A small box on a forearm shell slides into a dovetail slot from the rear, and something has to stop it sliding back out. In use its lines pull it forward against the slot's closed end, so your part only sees a few newtons when the hand is slack or shaken.

Measure from the shell's rear edge, 2 mm behind the slot's open end. The slot is 32 mm wide at the mouth, 36.1 mm at its floor and 6 mm deep, with flanks at 25 degrees. The box's rear wall stands 36 mm in. Each flank has a notch 0.7 mm deep, 32.6 mm in. Screw heads stand 0.6 mm proud of the box, one of them near the centreline, 8.4 mm above the slot's floor. The wearer's family must get at them, so the part has to come out by hand, with no tool, many times over. Nothing may stick out behind the shell. Quantity: 20 a year.

With so little load, holding is easy; the part has to spring and let go repeatedly. I make it a two-pronged PLA clip, 5 mm thick and 35.8 mm long, which fills the slot behind the box with 0.2 mm to spare. It's printed flat, so the prongs bend within the layers.

A 9 mm bar joins the prongs at the rear. They are slimmed to 3.9 mm over 21 mm. Each barb reaches 0.4 mm past the slot's flank, 23.6 mm from the bar, so the strain is about 1.5 × 3.9 × 0.4 / 23.6² = 0.4%.

The barbs slope both ways: over 3 mm in front to go in easily, and over 1.5 mm behind, so that a firm pull frees them.

A raised tongue between the prongs is the finger grip. It stands up to 11 mm above the slot's floor and ends short of the screw heads. It covers the middle one, so the clip comes out before that screw is turned.

The part in CadQuery (millimetres):

```python
"""Retention clip, as it lies in the slot: the shell's rear edge is at x = -130, the slot's floor at z = 25.6, and +x leads into the slot."""

import math
import cadquery as cq

SIDE_PLAY = 0.3
THROUGH = 150
CUFF_TOP = 25.6
DOVETAIL_HALF, DOVETAIL_H, DOVETAIL_ANGLE, DOVETAIL_LAND = 16, 6, 25, 0.8
BOX_REAR = -94
CLIP_REAR, CLIP_T, CLIP_BAR, CLIP_GAP_HALF = -130, 5, 9, 11.8
CLIP_ROOT_R, CLIP_SLIM_L, CLIP_RAMP, CLIP_NOSE = 2.4, 21, (3, 2), 1
CLIP_TONGUE_ROWS = ((1, 4.8, 5.4), (9, 8.6, 11), (29, 8.6, 11), (33, 5.8, 8.6))  # from the clip's rear edge, width, height
CLIP_BARB_X, CLIP_BARB, CLIP_BARB_L, CLIP_BARB_BACK = -97.4, 0.7, 3, 1.5


def dovetail(x, play, height):
    """The dovetail's section at x, up to that height over the slot's floor; upright lands blunt both ends of each flank."""
    low, high = DOVETAIL_LAND, DOVETAIL_H - DOVETAIL_LAND
    half = lambda z: DOVETAIL_HALF - play + (high - min(max(z, low), high)) * math.tan(math.radians(DOVETAIL_ANGLE))
    levels = sorted({0, low, min(high, height), height})
    points = [(side * half(z), z) for side in (1, -1) for z in levels[::side]]
    return cq.Workplane("YZ", origin=(x, 0, CUFF_TOP)).polyline(points).close()


def rear_ramp(x, top, length, left):
    """Slopes off the rear end of what stands on the slot's floor."""
    return (
        cq.Workplane("XZ", origin=(x, 0, CUFF_TOP))
        .polyline([(0, left), (length, top), (0, top)])
        .close()
        .extrude(THROUGH / 2, both=True)
    )


def rounded_block(x, y, length, width):
    """A block of the clip's thickness with rounded upright edges, from x on and centred on y."""
    return (
        cq.Workplane("XY", origin=(x, y, CUFF_TOP))
        .box(length, width, CLIP_T, centered=(False, True, False))
        .edges("|Z")
        .fillet(CLIP_ROOT_R)
    )


def tongue_section(x, wide, high):
    """The tongue's section at x, with its top corners rounded."""
    r = wide / 3
    return (
        cq.Workplane("YZ", origin=(x, 0, CUFF_TOP))
        .moveTo(-wide / 2, 0)
        .lineTo(wide / 2, 0)
        .lineTo(wide / 2, high - r)
        .tangentArcPoint((wide / 2 - r, high), relative=False)
        .lineTo(r - wide / 2, high)
        .tangentArcPoint((-wide / 2, high - r), relative=False)
        .close()
    )


length = BOX_REAR - CLIP_REAR - 0.2
clip = dovetail(CLIP_REAR, SIDE_PLAY, CLIP_T).extrude(length)
clip = clip.faces(">X").edges(">Z").chamfer(CLIP_NOSE)
clip = clip.cut(rear_ramp(CLIP_REAR, CLIP_T, *CLIP_RAMP))

barb = ((-CLIP_BARB_BACK, 0.05), (0, -CLIP_BARB), (CLIP_BARB_L, 0.05))
barb_sections = [dovetail(CLIP_BARB_X + x, SIDE_PLAY + play, CLIP_T - 1.4).val() for x, play in barb]
clip = clip.union(cq.Workplane(obj=cq.Solid.makeLoft(barb_sections, True)))

clip = clip.cut(rounded_block(CLIP_REAR + CLIP_BAR, 0, length, 2 * CLIP_GAP_HALF))

# the prongs are slimmed under the slot's flanks, so that they spring
for side in (1, -1):
    y = side * (DOVETAIL_HALF - SIDE_PLAY + CLIP_T)
    clip = clip.cut(rounded_block(CLIP_REAR + CLIP_BAR, y, CLIP_SLIM_L, 2 * CLIP_T))

# raised tongue, the finger grip
tongue_sections = [tongue_section(CLIP_REAR + x, wide, high).val() for x, wide, high in CLIP_TONGUE_ROWS]
clip = clip.union(cq.Workplane(obj=cq.Solid.makeLoft(tongue_sections, True)))

result = clip
```
